The user of a laboratory oven sets its temperature by turning a thermostat spindle through 270 degrees. Please design the knob. Sizes are from the spindle's axis and the face of the control plate.

- The spindle is 6 mm across, or 4.6 mm over its flat. It ends 20.8 mm in front of the plate, and the flat starts at 8.8 mm.
- The setting is read on the side opposite the flat.
- Two screw heads, 7.6 mm wide and 2.2 mm high, lie 14 mm either side of the axis. The knob must hide them, turn clear of them, and come off from the front to reach them.
- Scale marks begin 20.5 mm from the axis and must stay visible.
- It is turned between finger and thumb, and wiped with alcohol.
- We build 600 ovens a year, with one knob each.

Two neighbours set the diameter. The screw heads reach 17.8 mm from the axis and the scale starts at 20.5 mm, so I make the knob 37 mm across, or 18.5 mm in radius.

It is turned from 6061-T6 bar. Two cuts with a mill then leave a grip bar 10 mm thick on a 4 mm skirt. The bar gives finger and thumb two flat sides and also points to the setting. A 2.5 mm dot near one end shows which end to read.

The bore is 6.1 mm wide and 18.5 mm deep. With the knob 3 mm off the plate, the spindle enters 17.8 mm, so it does not touch the bottom, and the screw heads have 0.8 mm of air.

An M4 set screw enters the end of the bar opposite the dot, 10 mm from the back. There it lands on the flat, so the dot points the right way. The bar leaves 3 mm of metal on each side of the thread.

The part in OpenSCAD (millimetres):

```openscad
// Knob. Z runs toward the user from the knob's back, which sits 3 mm in front of the control plate.

$fn = 96;

KNOB_D = 37;
KNOB_H = 22;
KNOB_SKIRT = 4;
KNOB_BAR = 10;
KNOB_DOT = 12;
KNOB_BORE = 6.1;
KNOB_DEPTH = 18.5;
KNOB_SCREW = 10;
eps = 0.01;

KNOB = [[6, KNOB_H], [15, KNOB_H - 3], [KNOB_D / 2, KNOB_H - 7], [KNOB_D / 2, 0]];

// A body of revolution about Z, from [radius, z] corners.
module turned(profile) {
    rotate_extrude()
        polygon(profile);
}

difference() {
    turned(concat([[0, KNOB_H]], KNOB, [[0, 0]]));

    for (side = [-1, 1])
        translate([0, side * (KNOB_D + KNOB_BAR) / 2, KNOB_SKIRT + KNOB_H / 2])
            cube([KNOB_D, KNOB_D, KNOB_H], center = true);

    // index dot
    translate([KNOB_DOT, 0, KNOB_H - 3.5])
        cylinder(r = 1.25, h = 3.5 + eps);

    translate([0, 0, -eps])
        cylinder(d = KNOB_BORE, h = KNOB_DEPTH + eps);

    translate([0, 0, KNOB_SCREW])
        rotate([0, -90, 0])
            cylinder(r = 2, h = KNOB_D);
}
```
